Datum: post axis, with z = 0 at the lower face of the plate connection.

- Gathers 60 A from six battery plates and brings it out through the lid.
- Plate lugs, 5.5 mm thick, at x = ±10, ±30, ±50, from y = -18.8 to -37.8, ending at z = 11. They are fused in.
- Two lid blades, 2.6 x 22 mm (long in y), at x = ±60, y = 0, with tips at z = 1.5. They take the 20 N m bolt torque, and the pole slides up 10.5 mm along them.
- Threaded insert, 20 mm across and 34 mm long, top at z = 57.5. Two grooves round it, 16 mm across at the bottom, lie at z = 30.5 to 33.5 and 48.5 to 51.5; the lands below the upper groove are knurled.
- Sleeve: seats at z = 53.5; bore 28.4 mm at its top, z = 56.5, where it is fused on.
- Rubber seal: free bore 31.5 mm at z = 25.8, 30.8 mm at z = 36.3; needs 0.4 mm radial squeeze.
- Lid hole: 34 mm, z = 22.5 to 24.5.
- Case walls 132.6 mm apart in x.
- Acid gel; 20,000 a year.

Post and strap are cast as one, so no joint lies between them in the current path. Lead-tin stands the acid and fuses to the plates' lugs. Gravity die casting fits the thick post, and the insert is set in the die and cast in.

The strap is 131.5 mm long and 11 mm thick. Its six lug slots are open at the outer edge, like a comb, with 0.3 mm a side for the lugs. Behind them about 420 mm² of metal leads to the post. Two closed slots at x = ±60 take the lid's blades; 20 N m over 120 mm puts 167 N on each.

The post tapers at 2° from 33.4 mm at the strap to 30.4 mm, which gives the draft and the seal's squeeze. Even after the rise it clears the lid's hole. At z = 53.5 it steps in by about 1 mm to seat the sleeve. It ends 1 mm below the insert's face, so that a link bears on the insert.

The part in FreeCAD (millimetres):

```python
"""Positive pole."""

from math import radians, tan

import FreeCAD as App
import Part
from FreeCAD import Vector

HEIGHT = 422
FLOOR = 6
BED_H = 1.5
BED_Z = FLOOR + BED_H
POST_Y = 69
TANG_XS = (60, 50)  # positive, negative: the lid fits one way only
TANG_W = 22
TANG_T = 2.6
TANG_PLAY = 0.25
COLLAR_H = 9
POST_D, POST_STEP, CAST_DRAFT = 28, 1.2, 2  # the post at its top, and the shoulder that seats the sleeve
WELD_ROOT = 6
GROWTH = 10.5  # the post rises so far as the positive plates grow by 3%
INSERT_D, INSERT_L, INSERT_TOP = 20, 34, COLLAR_H + 1
INSERT_GROOVE_D, INSERT_GROOVE_W, INSERT_GROOVES = 16, 3, (-9, -27)
POSITIVES = 6
TUBE_D = 9
TUBE_L = 342
BAR_H = 6
TOP_BAR_H = 5.5
NEGATIVE_T = 4.2
SEPARATOR_T = 3.4
LUG_W, LUG_T, LUG_Y, LUG_PLAY = 19, 5.5, 97.3, 0.3  # the negatives' lugs are as thick as their plates
STRAP_L, STRAP_T, STRAP_BACK, STRAP_GAP = 131.5, 11, 20, 3
PLATE_PITCH = NEGATIVE_T + TUBE_D + 2 * SEPARATOR_T
TUBE_TOP = BAR_H + TUBE_L
PLATE_TOP = TUBE_TOP + TOP_BAR_H
STRAP_Z = PLATE_TOP + GROWTH + STRAP_GAP
POLE_Z = BED_Z + STRAP_Z


def row(count, pitch):
    return [(i - (count - 1) / 2) * pitch for i in range(count)]


POSITIVE_XS = row(POSITIVES, PLATE_PITCH)


def lean(height, angle):
    return height * tan(radians(angle))


def post_r(z):
    """Radius of the tapered post under its shoulder, z above the lid's top face."""
    return POST_D / 2 + POST_STEP + lean(WELD_ROOT - z, CAST_DRAFT)


def insert_blank():
    """The grooves take the bolt's pull; a knurl on the lower lands, not drawn here, takes its torque."""
    blank = Part.makeCylinder(INSERT_D / 2, INSERT_L, Vector(0, 0, -INSERT_L))
    for z in INSERT_GROOVES:
        ring = Part.makeCylinder(INSERT_D / 2, INSERT_GROOVE_W, Vector(0, 0, z))
        core = Part.makeCylinder(INSERT_GROOVE_D / 2, INSERT_GROOVE_W, Vector(0, 0, z))
        blank = blank.cut(ring.cut(core))
    return blank


def drafted_block(length, width, grow):
    """Block as high as the strap, centred on Z, whose sides move out by grow toward its top."""
    wires = []
    for z, d in ((0, 0), (STRAP_T, grow)):
        x, y = length / 2 + d, width / 2 + d
        wires.append(Part.makePolygon([
            Vector(-x, -y, z), Vector(x, -y, z), Vector(x, y, z), Vector(-x, y, z), Vector(-x, -y, z),
        ]))
    return Part.makeLoft(wires, True, True)


def lug_slot(width, flare):
    """Slot for a lug, open toward -Y, that widens by flare on each side, with conical inner corners."""
    x, y = width / 2, LUG_W / 2
    body = Part.Face(Part.makePolygon([
        Vector(-x, y, 0), Vector(x, y, 0),
        Vector(x + flare, y, STRAP_T), Vector(-x - flare, y, STRAP_T), Vector(-x, y, 0),
    ])).extrude(Vector(0, -1.5 * LUG_W, 0))
    end = Part.Face(Part.makePolygon([
        Vector(-x, y, 0), Vector(-x, y + flare, STRAP_T), Vector(-x, y, STRAP_T), Vector(-x, y, 0),
    ])).extrude(Vector(width, 0, 0))
    corner = Part.makeCone(0, flare, STRAP_T, Vector(x, y, 0), Vector(0, 0, 1), 90)
    other = corner.mirror(Vector(0, 0, 0), Vector(1, 0, 0))
    return body.multiFuse([end, corner, other]).removeSplitter()


plate_xs = POSITIVE_XS
lug_t = LUG_T
tang_x = TANG_XS[0]

lug, lid = LUG_Y - POST_Y, HEIGHT - POLE_Z
tip = lug + LUG_W / 2
flare = lean(STRAP_T, CAST_DRAFT)

pole = drafted_block(STRAP_L, tip + STRAP_BACK, -flare).translated(Vector(0, -(tip - STRAP_BACK) / 2, 0))
slot = lug_slot(lug_t + 2 * LUG_PLAY, flare)
for x in plate_xs:
    pole = pole.cut(slot.translated(Vector(x, -lug, 0)))
tang = drafted_block(TANG_T + 4 * TANG_PLAY, TANG_W + 2 * TANG_PLAY, flare)
for x in (-tang_x, tang_x):
    pole = pole.cut(tang.translated(Vector(x, 0, 0)))

post_h = lid + WELD_ROOT - STRAP_T
post_top_r = post_r(WELD_ROOT)
post = Part.makeCone(post_top_r + lean(post_h, CAST_DRAFT), post_top_r, post_h, Vector(0, 0, STRAP_T))
pole = pole.fuse(post).removeSplitter()
foot = [
    e for e in pole.Edges
    if isinstance(e.Curve, Part.Circle)
    and e.Curve.Radius > POST_D / 2
    and abs(e.CenterOfMass.z - STRAP_T) < 0.01
]
pole = pole.makeFillet(1.5, foot)

collar_h = COLLAR_H - WELD_ROOT
collar = Part.makeCone(
    POST_D / 2 + lean(collar_h, CAST_DRAFT), POST_D / 2, collar_h, Vector(0, 0, lid + WELD_ROOT)
)
pole = pole.fuse(collar).removeSplitter()
pole = pole.cut(insert_blank().translated(Vector(0, 0, lid + INSERT_TOP))).removeSplitter()

result = pole
Part.show(result)
```
